- Top plate of a desktop screwdriving machine. It joins two side frames and sets two fixture slides, hung below it, parallel to them.
- Datum: x from the centreline, y from the machine's front edge, z from the frames' ledges.
- Frames: columns' inner faces at x ±332; M6 threads at ±307, y 120, 380, 640; 5 mm dowels, 6 proud, at ±315, y 160 and 580.
- Slides, centred at x ±160: flanges 47 to 60 either side, top at z 1; M5 threads at ±52, y 130, 290, 450, 590; 5 mm dowels, 6 proud, at +52, y 170 and 550. Their gear stands up from −42 to +40, y 95 to 647.5.
- Front casting ends at y 80, rear panel starts at y 660.
- A 6 mm tie under the front edge joins plate and front casting; its M4 threads for the plate are at x ±80 and ±290, y 89. Two M4 screws hold the rear panel to the plate's edge at x ±70, z 5. An earth lug is screwed on from below, M4, at x −240, y 635.5.
- Covers and a screw feeder are screwed on top; the fixtures' carriers pass 8 mm above.
- Load per slide: 7 kg of its own, 75 N from fixture and screwdriving, and 120 N from a hand leaning on its cover.
- 200 a year.

The load is small, about 260 N a slide, so position decides the design. I laser-cut 10 mm S235 plate and mill only what locates. Two lanes per slide, 20 mm wide and 1 mm deep, give the flanges a machined seat, and all dowel holes are milled in the same set-up from below. Each pair has one round hole and one 7 × 5 mm slot, so spacing errors along y can't jam it.

The dowel holes are 7 mm deep. Above the lanes that leaves 2 mm of plate, so the top stays closed.

An 88 × 555 mm opening clears each slide's gear by at least 0.5 mm at the rear and 2 mm at the sides. It leaves strips of only 12.5 mm in front and 11.5 behind, but the slide's flanges, screwed along both edges, tie the opening together.

Width is 662.8 mm, 0.6 clear of each column. Length is 579 mm, from y 80.5 to 659.5, which leaves 0.5 to the front casting and to the rear panel. At the full 580 mm a small error in the laser cut, or paint on the edges, would hold them off the frames. The frame and slide screws are countersunk, so nothing stands in the fixtures' way. Threads for covers and feeder go straight into the plate.

The model, in CadQuery:

```python
"""Deck. Its dowel holes and the lanes for the slides' beds are milled in one set-up, and set both slides parallel to the frames."""

import cadquery as cq

HALF_W, BASE_D = 355, 660
DECK_Z = 130
NOSE_Y = 80
DECK_T = 10
LEDGE_Z = DECK_Z - DECK_T
DECK_SCREW_X, DECK_SCREW_Y = 307, (120, 380, 640)
DECK_DOWEL_X, DECK_DOWEL_Y, DOWEL_PROUD, DOWEL_SLOT = 315, (160, 580), 6, 7  # of each pair one stands in a hole and one in a slot
TIE_DECK = [(x, 89) for x in (-290, -80, 80, 290)]
SPARE_HOLES = [*[(-290, 257 + 13 * k) for k in range(5)], (-272, 453)]  # spare M4 threads
DECK_EDGE_SCREWS = [(x, DECK_Z - DECK_T / 2) for x in (-70, 70)]
COLUMN_T = 23
Y_RANGE = 430
Y_FIRST = 158
Y_CENTRES = (-160, 160)
Y_RAIL_Y = Y_FIRST + Y_RANGE / 2
BED_X = (47, 60)
BED_SCREW_X = 52
BED_SCREW_Y = (130, 290, 450, 590)
BED_DOWEL_Y = (170, 550)
SLOT_X, SLOT_Y, LANE_W, BED_TOP = 44, (93, 648), 20, LEDGE_Z + 1  # the deck's slot, and the lanes milled under it for the bed
COVER_BLOCK_Y = (92, 654)
COVER_BLOCK_SCREW = 50
WALL_SCREW = 48.5
WALL_SCREW_STEP = 262
FEEDER_X = 62
FEEDER_Y = (266, 330, 447)
HOPPER_LEGS = [(x, y) for x in (-55, 55) for y in (466, 553)]
BRACKET_HOLE = 17
SIDE_BRACKET_L, SIDE_BRACKET_Y, FRONT_BRACKET_L, BRACKET_END = 152, 360, 92, 14
FEEDER_CABLE = (0, 620)
DECK_EARTH = (-240, 635.5)
PITCH = {3: 0.5, 4: 0.7, 5: 0.8, 6: 1, 8: 1.25, 10: 1.5}
CLEAR = {3: 3.4, 4: 4.5, 5: 5.5, 6: 6.6, 10: 11}
SUNK_HEAD = 2.24
BOTH = (-1, 1)


def tapped(part, plane, points, m, depth):
    """Blind threads, with the core hole three pitches deeper."""
    return (
        part.copyWorkplane(plane)
        .pushPoints(points).circle(m / 2).cutBlind(depth)
        .pushPoints(points).circle((m - PITCH[m]) / 2).cutBlind(depth + 3 * PITCH[m])
    )


SIDE_BRACKET_SCREWS = [(s * (FEEDER_X + BRACKET_HOLE), SIDE_BRACKET_Y + e * (SIDE_BRACKET_L / 2 - BRACKET_END)) for s in BOTH for e in BOTH]
FRONT_BRACKET_SCREWS = [(s * (FRONT_BRACKET_L / 2 - BRACKET_END), FEEDER_Y[0] - BRACKET_HOLE) for s in BOTH]
BRACKET_SCREWS = SIDE_BRACKET_SCREWS + FRONT_BRACKET_SCREWS
DECK_SCREWS = [(s * DECK_SCREW_X, y) for s in BOTH for y in DECK_SCREW_Y]
BED_SCREWS = [(c + s * BED_SCREW_X, y) for c in Y_CENTRES for s in BOTH for y in BED_SCREW_Y]
WALL_SCREWS = [(c + s * WALL_SCREW, Y_RAIL_Y + k * WALL_SCREW_STEP) for c in Y_CENTRES for s in BOTH for k in (-1, 0, 1)]
LANES = [c + s * sum(BED_X) / 2 for c in Y_CENTRES for s in BOTH]

half = HALF_W - COLUMN_T - 0.6
front, rear = NOSE_Y + 0.5, BASE_D - 0.5  # clear of the front casting and the rear panel
lane_z = BED_TOP - LEDGE_Z

deck = cq.Workplane("XY").box(2 * half, rear - front, DECK_T, centered=(True, False, False)).translate((0, front, 0))

slot = (
    cq.Workplane("XY")
    .box(2 * SLOT_X, SLOT_Y[1] - SLOT_Y[0], DECK_T, centered=(True, False, False))
    .edges("|Z").fillet(5)
)
for x in Y_CENTRES:
    deck = deck.cut(slot.translate((x, SLOT_Y[0], 0)))

lane = cq.Workplane("XY").box(LANE_W, BASE_D - NOSE_Y, lane_z, centered=(True, False, False))
for x in LANES:
    deck = deck.cut(lane.translate((x, NOSE_Y, 0)))

# dowels to the frames, and to the beds in their lanes
for z, xs, (hole_y, slot_y) in (
    (0, [s * DECK_DOWEL_X for s in BOTH], DECK_DOWEL_Y),
    (lane_z, [c + BED_SCREW_X for c in Y_CENTRES], BED_DOWEL_Y),
):
    deck = (
        deck.copyWorkplane(cq.Workplane("XY", origin=(0, 0, z)))
        .pushPoints([(x, hole_y) for x in xs]).circle(5 / 2).cutBlind(DOWEL_PROUD + 1)
        .pushPoints([(x, slot_y) for x in xs]).slot2D(DOWEL_SLOT, 5, 90).cutBlind(DOWEL_PROUD + 1)
    )

blocks = [(c + s * COVER_BLOCK_SCREW, y) for c in Y_CENTRES for s in BOTH for y in COVER_BLOCK_Y]
deck = (
    deck.copyWorkplane(cq.Workplane("XY", origin=(0, 0, DECK_T)))
    .pushPoints(DECK_SCREWS).cskHole(CLEAR[6], SUNK_HEAD * 6, 90)
    .pushPoints(BED_SCREWS).cskHole(CLEAR[5], SUNK_HEAD * 5, 90)
    .pushPoints(TIE_DECK).cskHole(CLEAR[4], SUNK_HEAD * 4, 90)
    .pushPoints(blocks + SPARE_HOLES + BRACKET_SCREWS).hole(4)
    .pushPoints(WALL_SCREWS).hole(3)
    .pushPoints(HOPPER_LEGS).hole(CLEAR[4])
    .pushPoints([FEEDER_CABLE]).hole(18)
)

deck = tapped(deck, cq.Workplane("XZ", origin=(0, rear, 0)), [(x, z - LEDGE_Z) for x, z in DECK_EDGE_SCREWS], 4, 10)
deck = tapped(deck, cq.Workplane("XY"), [DECK_EARTH], 4, 5.6)

result = deck
```
